People pull a rack chiller out along its rails by two handles on its front. Filled, it weighs 43 kg; at a friction of 0.4 that takes 170 N, and one handle may see it all. Design for 200 N, straight out.

The handle stands upright on a flat steel ear, 2.66 mm thick, with the case's 1.21 mm front panel behind. Two 5.5 mm holes go through both, 120 mm apart, and can be reached from behind before the case is closed. The rack's door closes 57 mm in front of the ear's face. A whole hand must fit, without sharp edges. It is used indoors, at 15 to 35 °C. Quantity: 3,000 a year.

One bent rod does the job: 304 stainless, 9.525 mm thick, polished, with no coating for hands to wear off. Taken as a beam resting on its two ends, it sees 200 × 120 / 4 = 6,000 Nmm at the middle, and 6,000 / 84.8 = 71 MPa, about a third of what 304 bears before it yields.

The rod's centre stands 36 mm off the ear. This leaves 31 mm behind it for fingers, and its front at 41 mm is well short of the door. Bends of 14.5 mm radius leave 91 mm straight for the hand.

Both ends are cut square and tapped M5, so that nothing shows in front. An M5 × 12 screw passes 3.9 mm of sheet and grips 8.1 mm of rod; the thread is 10 mm deep, so the screw clamps before it bottoms. The drilled hole, 13 mm deep, ends within the 21.5 mm straight leg.

The model, in OpenSCAD:

```openscad
// Handle.

$fn = 96;

HANDLE_SPAN = 120;
HANDLE_REACH = 36;
HANDLE_ROD = 9.525;
HANDLE_TAP = 10;
HANDLE_DRILL = 13;
HANDLE_BEND = 14.5;
eps = 0.01;

module rod(length, d) {
    cylinder(d = d, h = length);
}

module bend(radius, d) {
    rotate([90, 0, 90])
        rotate_extrude(angle = 90)
            translate([radius, 0])
                circle(d = d);
}

module bent(span, reach, radius, d) {
    for (side = [0, 1])
        mirror([0, side, 0]) {
            translate([0, span / 2, 0])
                rod(reach - radius + eps, d);
            translate([0, span / 2 - radius, reach - radius])
                bend(radius, d);
        }
    translate([0, 0, reach])
        rotate([90, 0, 0])
            cylinder(d = d, h = span - 2 * radius + 2 * eps, center = true);
}

difference() {
    bent(HANDLE_SPAN, HANDLE_REACH, HANDLE_BEND, HANDLE_ROD);
    for (y = [-HANDLE_SPAN / 2, HANDLE_SPAN / 2])
        translate([0, y, -eps]) {
            rod(HANDLE_TAP + eps, 5);
            rod(HANDLE_DRILL + eps, 4.2);
        }
}
```
